Radio antennas stand upright beside a drone's landing struts. Design the piece that joins one to the other.

- The strut is a 14 mm carbon tube, leaning 21° from vertical.
- The antenna is a rod 9 mm across over its lowest 28 mm, up to 158 mm long and 14 g. It stands vertical, fore or aft of the strut, and must not touch it.
- Its lead leaves at the bottom end, which must stay open.
- Hard landings at three times gravity; wind and sun.
- The strut may not be drilled.
- One clip serves each of the two struts, so 80 are needed a year.

The load is tiny: 14 g at three times gravity is 0.4 N. The awkward part is the angle, two bores 21° apart in one small body. Printing makes that in a single piece, and ASA stands the sun.

A ring 18 mm across and 12 mm long goes round the strut. A boss 13 mm across and 16 mm long holds the rod over more than half of its thick foot. Both walls are 1.9 mm. The bores have 0.2 to 0.25 mm of play on diameter, which leaves room for glue, so the strut needs no hole.

The axes pass 14 mm apart, which leaves 2.5 mm between strut and rod. A short round bridge fills that gap. The boss is open at both ends for the lead. I print it solid with the antenna's bore upright, which keeps that bore round.

CAD program (FreeCAD, mm):

```python
"""Strut clip."""

import FreeCAD as App
import Part
from FreeCAD import Vector

LEG_D = 14
SPLAY = 21
STRUT_CLIP_OFFSET = (3, -14)
STRUT_CLIP_H = 16
WHIP_D = 9
PRINT_PLAY = 0.2


def cylinder(radius, height, x=0, y=0):
    """Upright cylinder centred on z = 0."""
    return Part.makeCylinder(radius, height, Vector(x, y, -height / 2))


# Leg clip and bridge, tilted with the leg
body_h = 2 * (STRUT_CLIP_H / 2 - 2)
body = cylinder(LEG_D / 2 + 2, body_h).fuse(
    cylinder(5, body_h, STRUT_CLIP_OFFSET[0] / 2, STRUT_CLIP_OFFSET[1] / 2 - 1)
).removeSplitter()
leg = cylinder(LEG_D / 2 + PRINT_PLAY / 2, 3 * STRUT_CLIP_H)
for shape in (body, leg):
    shape.rotate(Vector(0, 0, 0), Vector(0, 1, 0), -SPLAY)

# Upright strut clip
clip = body.fuse(cylinder(WHIP_D / 2 + 2, STRUT_CLIP_H, *STRUT_CLIP_OFFSET))
clip = clip.removeSplitter()
clip = clip.cut(cylinder(WHIP_D / 2 + PRINT_PLAY / 2, 2 * STRUT_CLIP_H, *STRUT_CLIP_OFFSET))
clip = clip.cut(leg)

result = clip.removeSplitter()
Part.show(result)
```
